The dough hopper of a bakery machine needs a lid plate; 100 a year. The hopper's rim is flat on top, 385 × 356 mm outside with 50 mm corner radii, and the plate rests on it.

A separate lip of 1.5 mm stainless 304 strip, 16 mm deep, is welded under the plate's edge along the front and both sides. It must pass outside the rim with at least 4 mm to spare. Two torque hinges are welded under the rear edge, 94.5 mm to each side of the middle. Their axis lies 9 mm below the plate's underside and 1 mm behind its edge. Each holds 2.5 N m, and the lid has to stay wherever it is let go, up to 105 degrees open.

The lid is opened every few minutes with floury hands and washed each evening. Its underside faces the dough.

The lid should be light enough for its hinges, and easy to wipe. A flat plate of 1.5 mm stainless 304 does both. It is fit for food, welds to the lip and hinges, and needs only laser cutting.

It measures 397 × 368 mm, 6 mm more than the rim on every side. With the lip flush to the edge, 4.5 mm stays free between lip and rim. The corners have a 56 mm radius, the rim's 50 mm plus the overhang, so the gap is the same all round.

The plate weighs about 1.7 kg, and 1.9 kg with its lip. The lip has no rear side, so it draws the centre of mass forward, to 192 mm from the hinge axis. Held level, that is 1.9 × 9.81 × 0.192 = 3.6 N m about the hinge axis, against 5 N m from the two hinges. The lid stays where it is put.

The plate has no holes or folds where dough could lodge.

The part in CadQuery (millimetres):

```python
"""Hopper lid.

The origin is not on the plate: the middle of its underside is at (-41.5, 272, 234).
The rear edge, with the hinges, is toward +Y.
"""

import cadquery as cq

HOPPER_RIM = (-226, 143, 102, 442, 222)
HOPPER_R = 38
RIM_H = 12
LID_EDGE = 14
LID_T = 1.5
LID_Z, LID_R = HOPPER_RIM[4] + RIM_H, HOPPER_R + 4 + LID_EDGE

x0, x1, y0, y1, _ = HOPPER_RIM
result = (
    cq.Workplane("XY", origin=((x0 + x1) / 2, (y0 + y1) / 2, LID_Z))
    .rect(x1 - x0 + 2 * LID_EDGE, y1 - y0 + 2 * LID_EDGE)
    .extrude(LID_T)
    .edges("|Z")
    .fillet(LID_R)
)
```
